In the retracting landing gear of a drone, a crank raises the leg through this part, which joins the crank's pin to a pin on the leg's lever. With the leg down the two pins are 40 mm apart; both are shoulder screws, 4.96 mm in diameter with 3.2 mm between head and seat, and a cheek stands 7.7 mm from the seats. A hard landing pulls the pins apart with 830 N, and both joints swing at every take-off and landing in dust. Make 100 a year.

The load is a straight pull, so a flat bar is enough. I cut it from 3 mm aluminium sheet, which leaves 0.2 mm of side play under the screws' heads.

The eyes are 11 mm across with 5 mm holes, leaving 6 x 3 = 18 mm² beside each pin. The bar between them is also 6 mm wide, so the mean stress is the same throughout: 830 / 18 = 46 MPa, far below the yield of 6061-T6. Radii of 6 mm blend bar into eyes. Pressure on the pins is 830 / (5 x 3) = 55 MPa.

The laser gives the outline only. Both eyes are drilled and reamed in one jig, since their distance sets where the leg locks. Hard anodising, 25 µm thick, resists wear from dust in the holes.

The model, in build123d:

```python
"""Gear link."""

from build123d import *

LINK = 40
LINK_T = 3
LINK_W = 6
LINK_EYE_D = 11
LINK_PIN_D = 5


def circles(d, places, mode=Mode.SUBTRACT):
    with Locations(*places):
        Circle(d / 2, mode=mode)


with BuildPart() as link:
    with BuildSketch() as sketch:
        Rectangle(LINK, LINK_W, align=(Align.MIN, Align.CENTER))
        circles(LINK_EYE_D, [(0, 0), (LINK, 0)], Mode.ADD)
        fillet(sketch.vertices().filter_by(lambda v: abs(v.Y) > 1), 6)
        circles(LINK_PIN_D, [(0, 0), (LINK, 0)])
    extrude(amount=LINK_T)

result = link.part
```
